A gantry bridge rides on two rails. At each end we need a piece that joins the bridge's upright plate to two linear guide blocks. That makes 40 pieces a year.

Take the datum on the rail's centre line, level with the blocks' tops, at the bridge's middle.

- The upright plate's outer face is 75 inboard. The piece is welded to it.
- Block centres are at ±180 along the rail. Each block is 70 wide, with four M8 threads on a 50 × 50 square, 12 deep.
- End buffers, 50 in diameter, have their axes 5 above the datum. They must meet the piece at ±260 along the rail.
- A fixed wall stands 50 outboard.
- At one end of one rail a fixed lug stands in front of that wall, with its inner face 38 outboard. It rises past the piece's level, and begins 15 beyond the piece's end when that end touches the buffer.

One end of the loaded bridge weighs up to 6 kN. A run into a buffer at full speed, 0.61 m/s, gives 9 kN. Both blocks need one common flat seat.

Two guide blocks 360 mm apart only run freely on a seat that is flat across both, and welding to the upright plate would spoil one made beforehand. So the piece is laser-cut from S235 plate, welded on, and only then milled and drilled from below.

The cutter cannot reach into the corner by the upright plate. A land 30 mm wide and 5 mm high stays there, and ends 10 mm short of the blocks. The rest is 20 mm thick. An M8 × 30 screw then enters the block by 10 of its 12 mm.

The length is 520 mm, so the ends themselves meet the buffers. The outer edge lies 42 mm from the rail's centre, which covers the block and leaves 8 mm to the wall.

Both outer corners are cut back by 8 mm over a length of 30 mm, to pass the lug in a full-speed run into the buffers. The bridge's 12 kN at 0.61 m/s carry about 230 J, and a buffer whose force rises evenly to 9 kN gives way by about 25 mm to take its half; the lug is only 15 mm away, and a square corner would overlap it by 4 mm and strike it. The cut corner passes it with 4 mm to spare, and the step behind the cut stops 20 mm short of it. Only one corner of one piece meets the lug, but with both cut all the pieces are alike.

At the weld, 6 kN × 75 mm spread over 520 × 25 mm gives about 8 N/mm². The eight holes are 9 mm, so that the blocks can be aligned before tightening.

The model, in FreeCAD:

```python
"""Saddle. Origin over the rail. The bridge's two saddles are milled from below in one setting, after welding."""

import FreeCAD as App
import Part
from FreeCAD import Vector

Z = Vector(0, 0, 1)
SIDES = (-1, 1)
CLEAR = {5: 5.5, 6: 6.6, 8: 9, 10: 11, 12: 13.5, 14: 15.5, 16: 17.5}
WEB_T = 15
HALF = 920
BEAM_W = 100
BEAM_X = HALF - BEAM_W / 2
BLOCK_HOLES = 50
BLOCK_Y = 180
SADDLE_LAND = (30, 5)  # left beside the web when the blocks' seat is milled: width, height
SADDLE_L = 520
SADDLE_T = 20
SADDLE_OUT = 912
SADDLE_NOTCH = (8, 30)  # cut from the outer corners, which pass a fixed lug as a buffer gives way: width, length
WEB_X = 780  # inner face


def block(xs, ys, zs):
    """A box between limits."""
    return Part.makeBox(*(abs(b - a) for a, b in (xs, ys, zs)), Vector(min(xs), min(ys), min(zs)))


def rounds(d, starts, way, length):
    """A cylinder from each start along way."""
    return [Part.makeCylinder(d / 2, length, Vector(*start), way) for start in starts]


def square(side, z=0):
    return [(a * side / 2, b * side / 2, z) for a in SIDES for b in SIDES]


root, ends = WEB_X + WEB_T - BEAM_X, (-SADDLE_L / 2, SADDLE_L / 2)
part = block((root, SADDLE_OUT - BEAM_X), ends, (0, SADDLE_T))
part = part.fuse(block((root, root + SADDLE_LAND[0]), ends, (-SADDLE_LAND[1], 0))).removeSplitter()
for s in SIDES:
    part = part.cut(block((SADDLE_OUT - BEAM_X - SADDLE_NOTCH[0], SADDLE_OUT - BEAM_X), (s * (SADDLE_L / 2 - SADDLE_NOTCH[1]), s * SADDLE_L / 2), (0, SADDLE_T)))
part = part.cut(rounds(CLEAR[8], [(x, y + s * BLOCK_Y, 0) for x, y, _ in square(BLOCK_HOLES) for s in SIDES], Z, SADDLE_T))

result = part.removeSplitter()
Part.show(result)
```
